- Fixed leg shell of a small walking toy. It joins hip to foot and hides a moving strip. Left and right are the same piece, turned round.
- Datum: x from the toy's middle, y from the leg's middle, z from the table.
- Hip plate: 0.6 mm, underside at z 48.22, outer edge at x 17.35. Slots 2.9 mm long at x 12.2, y ±11.9.
- Foot: 0.22 mm top at z 8, with an 8.3 mm slot at x 17.5.
- A 0.22 mm cover closes the inner side at x 9.6 to 9.82. Its lips reach round the outside of the leg's end walls, to x 11.7 and y ±12.2, and leave 5.5 mm clear at z 14 and 39.5 on both edges. Its own tabs hold it to hip and foot.
- The torso opening round the top reaches x 17.8 and y ±12.4, its outer corners cut by 3.9 mm.
- Keep x 11 to 13, y ±6 free inside.
- Load: a 5 N sideways knock at the floor.
- 4,000 a year.

One blank of 0.22 mm DC01, cut by laser and folded, gives the outer wall and both end walls. A drawn leg 40 mm long would need its own press tools and gain nothing. The outer corners are chamfered by 3.7 mm to follow the torso opening, with 0.75 mm inside each bend. The strip's space stays empty.

All fastening is by tabs folded from the same blank. Four, each 4 mm wide, wrap the cover at z 14 and 39.5. At the hip, a 2.6 mm tab at each end goes through its slot and an 8 mm tab wraps the plate's outer edge. Another 8 mm tab goes into the foot.

The knock makes 5 × 48 = 240 N mm at the hip. With end tabs alone the leg could hinge sideways, so the outer wall is held as well. I estimate that about 7 N opens the joint; that is to be tested.

CAD program (CadQuery, mm):

```python
"""Leg. With its cover it is tabbed to the hip on all four sides, so that it can't hinge."""

from math import cos, radians, sin, sqrt, tan
import cadquery as cq

TIN = 0.22
HIP_T = 0.6
TAB_BEND = TIN / 2
TORSO_LOW = 48
LEG_IN, LEG_OUT, LEG_HALF, LEG_CHAMFER, LEG_BEND = 9.6, 17.6, 12, 3.7, 0.75
LEG_TOP = TORSO_LOW + TIN
LEG_TAB, LEG_TAB_LAP, LEG_TAB_Z = 4, 3.4, (14, 39.5)
END_TAB, END_TAB_LAP, HIP_TAB_X = 2.6, 2, 12.2
OUTER_TAB = 8
FOOT_TOP = 8


def polar(r, angle):
    return cq.Vector(r * cos(radians(angle)), r * sin(radians(angle)), 0)


X, Y, Z = cq.Vector(1, 0, 0), cq.Vector(0, 1, 0), cq.Vector(0, 0, 1)


def ribbon(start, heading, steps, thick):
    """The section of a bent strip. Its middle line goes by steps: a length, or (angle to the left, radius)."""
    section = cq.Sketch()
    ends = []
    for side in (thick / 2, -thick / 2):
        way = heading
        at = first = cq.Vector(start) + polar(side, way + 90)
        for step in steps:
            if isinstance(step, tuple):
                angle, radius = step
                center = at + polar(radius - side, way + 90)
                middle, end = (center + polar(radius - side, way - 90 + a) for a in (angle / 2, angle))
                section = section.arc(at, middle, end)
                way += angle
            else:
                end = at + polar(step, way)
                section = section.segment(at, end)
            at = end
        ends.append((first, at))
    for a, b in zip(*ends):
        section = section.segment(a, b)
    return section.assemble()


def developed(steps):
    return sum(radians(s[0]) * s[1] if isinstance(s, tuple) else s for s in steps)


def tab(root, along, toward, width, steps, thick=TIN, corner=0.8, folded=True):
    """A tab that grows from root and bends toward one side; straight as long as it is not folded."""
    steps = steps if folded else [developed(steps)]
    plane = cq.Plane(origin=root, xDir=along, normal=along.cross(toward))
    strip = (
        cq.Workplane(plane)
        .workplane(offset=-width / 2)
        .placeSketch(ribbon((0, 0), 0, steps, thick))
        .extrude(width)
    )
    # the two short edges at the tip
    return (
        strip.edges()
        .filter(lambda e: abs(e.Length() - thick) < 1e-6)
        .sort(lambda e: (e.Center() - plane.origin).Length)[-2:]
        .fillet(corner)
    )


def clinch(through, lap, thick=TIN):
    """The steps of a tab that passes through a sheet and is folded flat on its far side."""
    return [through - TAB_BEND, (90, TAB_BEND + thick / 2), lap]


def leg_steps():
    """From the middle of the leg's outer face round to its open side."""
    bend = LEG_BEND + TIN / 2
    back, corner = bend * tan(radians(22.5)), TIN / 2 * tan(radians(22.5))
    return [
        LEG_HALF - LEG_CHAMFER - corner - back,
        (45, bend),
        LEG_CHAMFER * sqrt(2) - 2 * corner - 2 * back,
        (45, bend),
        LEG_OUT - LEG_CHAMFER - LEG_IN - TIN - corner - back,
    ]


LEG_WRAP, HIP_CLINCH, ANKLE_CLINCH = clinch(TIN, LEG_TAB_LAP), clinch(HIP_T, END_TAB_LAP), clinch(TIN, END_TAB_LAP)
folded = True

part = (
    cq.Workplane("XY", origin=(0, 0, FOOT_TOP))
    .placeSketch(ribbon((LEG_OUT - TIN / 2, 0), 90, leg_steps(), TIN))
    .extrude(LEG_TOP - FOOT_TOP)
)
wall = LEG_HALF - TIN / 2
for z in LEG_TAB_Z:
    part = part.union(tab((LEG_IN + TIN, wall, z), -X, -Y, LEG_TAB, LEG_WRAP, corner=1.8, folded=folded))
part = part.union(tab((HIP_TAB_X, wall, LEG_TOP), Z, Y, END_TAB, HIP_CLINCH, folded=folded))
part = part.mirror("XZ", union=True)
part = part.union(tab((LEG_OUT - TIN / 2, 0, LEG_TOP), Z, -X, OUTER_TAB, HIP_CLINCH, folded=folded))
part = part.union(tab((LEG_OUT - TIN / 2, 0, FOOT_TOP), -Z, X, OUTER_TAB, ANKLE_CLINCH, folded=folded))

result = part
```
